Under each leg of a 23 kg rocket lander sits a foot that takes the landing on concrete. The plate above it is 150 mm square, with its underside 180 mm above the ground. Two M5 screws with nuts 8 mm across flats project 8.5 mm below the plate, at 65 and 20 mm from the foot's centre, towards the vehicle's middle. A nylon tie goes round foot and plate together. The peak load is 490 N, and the foot should give by about 12 mm under it. Mass matters, as the whole vehicle has only about 2.5 kg to spare. Four are needed a year, and a worn one must be cheap to replace.

Foam does this with no moving parts, and a block can be sawn from stock in minutes. I make it 200 mm square, 25 mm wider than the plate on each side, and 180 mm high to reach the plate.

The stock foam weighs 150 kg/m³, so a solid block would be 1.08 kg. Sixteen holes, 42 mm across and 160 mm deep, are cored from below on a 47 mm pitch. They bring it down to 0.53 kg and soften it as well. Walls of 5 mm remain between the holes and 8.5 mm outside. The top stays closed, so the plate bears on a full face.

The cored section is about 17,800 mm², so 490 N presses with 0.03 MPa. Whether that gives the 12 mm has to be tested on a sample. Two pockets, 10 mm across and 10 mm deep, clear the nuts and screw ends.

The model, in OpenSCAD:

```openscad
// Foot.

$fn = 96;

BLOCK = 200;
BLOCK_H = 180;
FOOT_R = 860;  // FOOT_R runs from the vehicle's middle, which lies towards -X, to the foot's centre
CORE_D = 42;  // cored from below, as the stock foam is four times as heavy as packing foam
CORE_PITCH = 47;
CORE_ROWS = 4;
CORE_DEPTH = 160;
FOOT_SCREW_R = [795, 840];
NUT_POCKET = 10;
NUT_POCKET_H = 10;
DRILL_POINT = tan(31) / 2;  // height of a 118 degree point, by the drill's diameter
eps = 0.01;

FOOT_NUTS = [for (r = FOOT_SCREW_R) [r - FOOT_R, 0]];

module core() {
    rotate_extrude()
        polygon([
            [0, -eps],
            [CORE_D / 2, -eps],
            [CORE_D / 2, CORE_DEPTH],
            [0, CORE_DEPTH + CORE_D * DRILL_POINT]
        ]);
}

module block(height, nuts) {
    difference() {
        translate([-BLOCK / 2, -BLOCK / 2, 0])
            cube([BLOCK, BLOCK, height]);

        for (i = [0 : CORE_ROWS - 1], j = [0 : CORE_ROWS - 1])
            translate([
                (i - (CORE_ROWS - 1) / 2) * CORE_PITCH,
                (j - (CORE_ROWS - 1) / 2) * CORE_PITCH,
                0
            ])
                core();

        for (p = nuts)
            translate([p[0], p[1], height - NUT_POCKET_H])
                cylinder(d = NUT_POCKET, h = NUT_POCKET_H + eps);
    }
}

block(BLOCK_H, FOOT_NUTS);
```
